A small optical range sensor looks out through a dark plastic pane in a robot's side. Light from its emitter must not leak to its receiver by way of the gap or the pane's inner face, or it will report an object that isn't there.

Design the piece between sensor and pane, which also has to hold the sensor there. The sensor's face is 24 × 8 mm. Emitter and receiver are 2 mm across, 4.8 mm apart and centred on the face, and each needs a clear view of 25° in all. The sensor weighs 2 g. The pane is slightly curved, and is reached through an opening in the wall of at least 32 × 10 mm. Each robot has four such sensors, so 4,000 a year.

The light has to be blocked right up to the pane, and the pane is curved, so the piece must be soft: black foam tape, sticky on both sides. It follows the curve, seals round each eye and holds the 2 g sensor without screws.

The outline is the sensor's own 24 × 8 mm, which gives the most area to stick and leaves 1 mm above and below in the smallest opening.

Each eye has its own 3.2 mm hole. Between the holes stands a 1.6 mm web, which parts emitter from receiver. At 1 mm thickness the hole's rim is 0.6 mm outside the eye, so the view is open to about 31° from the axis, more than the 12.5° needed. Thicker foam would narrow that.

Laser cutting makes the narrow web without pressing on it.

The part in FreeCAD (millimetres):

```python
"""Sensor gasket. Black foam tape that bonds a sensor flat to its pane."""

import FreeCAD as App
import Part
from FreeCAD import Vector

WINDOW_SENSOR, SENSOR_EYES, SENSOR_EYE_D, GASKET_T = (24, 8, 7), 4.8, 3.2, 1  # the gasket's web parts emitter and receiver right up to the pane

UP = Vector(0, 0, 1)

long, wide, _ = WINDOW_SENSOR

plate = Part.makeBox(long, wide, GASKET_T, Vector(-long / 2, -wide / 2, 0))
corners = [e for e in plate.Edges if e.BoundBox.ZLength > GASKET_T / 2]
plate = plate.makeFillet(1, corners)

eyes = [Part.makeCylinder(SENSOR_EYE_D / 2, GASKET_T + 2, Vector(side * SENSOR_EYES / 2, 0, -1), UP) for side in (1, -1)]

result = plate.cut(eyes)
Part.show(result)
```
